If a robot's elbow drifts past its range, a hard stop has to catch it. The stop sits on the elbow and meets a urethane pad on the upper arm.

Datum: the elbow axis; angles from the rear, upward, as seen from the stop's side.
- Pad: 16 mm across, its centre on a 68.5 mm radius. Seen from the elbow it moves freely from 210° through 360° to 473°, and must be caught within 2° beyond each end.
- Seat: a flat face on the elbow, which can be drilled and tapped. The upper arm's cheek is 11 mm above it, and the pad reaches from the cheek's side down to 3 mm over the seat.
- Inward, a round boss of 59 mm radius must stay clear.
- Blow: the drive's peak of 178 N m.
- One for each robot, 800 a year.

One crescent can serve both ends of the range: the pad meets one tip or the other. The tips are round, of 7.3 mm radius, centred at 127° and 196°. Contact comes when tip and pad are 15.3 mm apart, which is 12.9° on this radius, so the pad is caught at 114° and 209°, about 1° past each end.

The crescent lies between radii of about 60 and 75 mm, clear of the boss. At 9 mm thick it leaves 2 mm to the cheek and overlaps the pad by 6 mm.

The blow is 178 / 0.0685 = 2.6 kN. Two 6 mm dowels, 34 mm apart, take it. It passes up to 35 mm from the farther one, so the nearer gets about 2.9 kN: 2,900 / (6 × 5.5) = 88 MPa in the stop. Their holes are held within 0.012 mm. Three sunk M4 screws just hold the piece down. A flat outline with precise holes suits milling from 6061-T6 plate.

The model, in OpenSCAD:

```openscad
// J3 stop. The crescent on the elbow whose ends meet the stop pad, just past each end of J3's range.

$fn = 96;
eps = 0.01;

CLEARANCE = 4.5;       // for M4
POINT = 0.5 / tan(70); // a 140 degree drill's point, for each mm of diameter

STOP_RADIUS = 67.5;
STOP_SCREWS = [127, 139, 196];
STOP_SPAN = [121, 202];
STOP_DOWELS = [153, 182]; // they share the blow, so both are round and their holes are held closely
STOP_THICK = 9;
STOP_OUTER = 74.7;
STOP_INNER = 60.1;
STOP_END = 7.3;

HEAD_D = 7.5;
HEAD_HIGH = 4.3;
DOWEL_D = 6;
DOWEL_DEPTH = 5.8;

function polar(r, degrees, centre = [0, 0]) =
    centre + r * [cos(degrees), sin(degrees)];

function arc(r, start, end, centre = [0, 0], steps = 96) =
    [for (i = [0 : steps]) polar(r, start + (end - start) * i / steps, centre)];

// The band: two round ends, joined to the outer and inner arcs by short tangent lines.
module outline() {
    lean = acos((STOP_OUTER - STOP_END) / STOP_RADIUS);
    first = STOP_SPAN[0] + 6;
    last = STOP_SPAN[1] - 6;
    a = first + lean;
    b = last - lean;
    polygon(concat(
        arc(STOP_END, a - 180, a, polar(STOP_RADIUS, first)),
        arc(STOP_OUTER, a, b),
        arc(STOP_END, b, b + 180, polar(STOP_RADIUS, last)),
        arc(STOP_INNER, b, a)
    ));
}

// A screw hole with a flat seat for the head.
module screw_hole() {
    translate([0, 0, -eps])
        cylinder(d = CLEARANCE, h = STOP_THICK);
    translate([0, 0, STOP_THICK - HEAD_HIGH])
        cylinder(d = HEAD_D, h = HEAD_HIGH + eps);
}

// A reamed hole from below, with the end of its pilot drill beyond.
module dowel_hole() {
    d = DOWEL_D - 0.2;
    deep = DOWEL_DEPTH + 0.7;
    rotate_extrude()
        polygon([
            [0, -eps],
            [DOWEL_D / 2, -eps],
            [DOWEL_D / 2, DOWEL_DEPTH],
            [d / 2, DOWEL_DEPTH],
            [d / 2, deep],
            [0, deep + POINT * d]
        ]);
}

difference() {
    linear_extrude(STOP_THICK)
        outline();
    for (a = STOP_SCREWS)
        translate(polar(STOP_RADIUS, a))
            screw_hole();
    for (a = STOP_DOWELS)
        translate(polar(STOP_RADIUS, a))
            dowel_hole();
}
```
